Substrates and jigs lie on this plate while wires are bonded to them. Datum: the middle of its underside; x along, y to the rear.

- It lies on a frame of 504 x 180 mm that touches it over the full depth at |x| < 86 mm and |x| > 212 mm. M4 screws come from below at x = ±60 and ±232, y = ±45 mm, and reach 5 mm in.
- Vacuum arrives through a sealed port at (25, -12).
- Ceramic substrates, 102 x 72 x 0.5 mm, lie centred at (-13, 19) and must hold still with nothing on top.
- Jigs up to 450 x 150 mm and 100 N use M3 screws at (±143, ±39), (±21, ±65) and (±63, ±65).
- The surface may sink by 10 µm at most under a jig.
- It is wiped with solvent and must conduct static away.
- 60 a year.

Stiffness sets the thickness. Between the frame's pads the plate spans 126 mm. With 100 N in the middle, 10 mm of aluminium sinks by 100 x 126³ / (48 x 69,000 x 15,000) = 4 µm. The plate is 508 x 180 mm, milled from 6061 and nickel-plated: hard, wipeable and conductive.

The substrate is held by a vacuum groove, 3.2 mm wide and 0.8 mm deep. It measures 91.2 x 65.2 mm outside, which leaves a sealing land of 5.4 mm at the ends and 3.4 mm at the sides. It runs over the port, so one 2.2 mm hole feeds it. The groove covers about 930 mm², enough for more than 50 N at 0.6 bar.

The M4 threads are blind, so the top stays closed above them. The twelve M3 holes for jigs lie outside the substrate. The upper edges have 2 mm chamfers for hands and sleeves.

CAD program (build123d, mm):

```python
"""Work plate."""

from functools import cache
from build123d import *

PITCH = {1.6: 0.35, 2: 0.4, 2.5: 0.45, 3: 0.5, 4: 0.7, 5: 0.8, 6: 1, 8: 1.25, 10: 1.5, 12: 1.75}
CUT = Mode.SUBTRACT
DOWN = (0, 0, -1)


def grid(us, vs):
    return [(u, v) for u in us for v in vs]


def both(v, about=0):
    return about - v, about + v


def row(count, pitch, about=0):
    return [about + (k - (count - 1) / 2) * pitch for k in range(count)]


TABLE_L, TABLE_W = 504, 180
WORK_PLATE_T = 10
WORK_PLATE_SCREWS = grid((-232, -60, 60, 232), both(45))
JIG_HOLES = grid(both(143), both(39)) + grid(row(4, 42), both(65))
VACUUM_AT = (25, -12)
COUPON_AT = (-13, 19)


def seat(point, out):
    return Location(Plane(point, z_dir=out))


def top(pattern, z):
    return [Pos(x, y, z) for x, y in pattern]


def under(pattern, z):
    return [seat((x, y, z), DOWN) for x, y in pattern]


SKETCH_PLANE = {"z": (Plane.XY, 1), "x": (Plane.YZ, 1), "y": (Plane.XZ, -1)}


def outline(points, plane=Plane.XY):
    """A polygon; a third number rounds that corner."""
    with BuildSketch(plane) as sketch:
        Polygon(*[p[:2] for p in points], align=None)
        for p in points:
            if len(p) > 2 and p[2]:
                fillet(sketch.vertices().sort_by_distance((p[0], p[1], 0))[0], p[2])
    return sketch.sketch


def prism(points, axis, start, end, mode=Mode.ADD):
    plane, sign = SKETCH_PLANE[axis]
    extrude(outline(points, plane.offset(sign * start)), end - start, dir=plane.z_dir * sign, mode=mode)


def corners(u, v, r=0):
    return [(u[0], v[0], r), (u[1], v[0], r), (u[1], v[1], r), (u[0], v[1], r)]


def block(x, y, z, r=0, along="z", mode=Mode.ADD):
    """A box between pairs of faces; r rounds the edges that run along one axis."""
    x, y, z = sorted(x), sorted(y), sorted(z)
    if r:
        u, v, w = {"z": (x, y, z), "x": (y, z, x), "y": (x, z, y)}[along]
        prism(corners(u, v, r), along, *w, mode=mode)
    else:
        with Locations((x[0], y[0], z[0])):
            Box(x[1] - x[0], y[1] - y[0], z[1] - z[0], align=Align.MIN, mode=mode)


def drill(seats, d, depth):
    with Locations(*seats):
        Hole(d / 2, depth)


def tap(seats, m, depth, through=False):
    """A thread at its major diameter; a blind one has two pitches of core hole under it."""
    drill(seats, m, depth)
    if not through:
        drill(seats, m - PITCH[m], depth + 2 * PITCH[m])


@cache
def make_work_plate():
    x, y = COUPON_AT
    with BuildPart() as plate:
        block(both(TABLE_L / 2 + 2), both(TABLE_W / 2), (0, WORK_PLATE_T), 4)
        chamfer(plate.edges().group_by(Axis.Z)[-1], 2)
        tap(under(WORK_PLATE_SCREWS, 0), 4, 6.2)
        tap(top(JIG_HOLES, WORK_PLATE_T), 3, 6)
        with BuildSketch(Plane.XY.offset(WORK_PLATE_T)):  # vacuum groove under the work
            with Locations((x, y)):
                RectangleRounded(2 * (VACUUM_AT[0] - x) + 15.2, 2 * (y - VACUUM_AT[1]) + 3.2, 6.6)
                RectangleRounded(2 * (VACUUM_AT[0] - x) + 8.8, 2 * (y - VACUUM_AT[1]) - 3.2, 3.4, mode=CUT)
        extrude(amount=-0.8, mode=CUT)
        drill(under([VACUUM_AT], 0), 2.2, WORK_PLATE_T)
    return plate.part


result = make_work_plate()
```
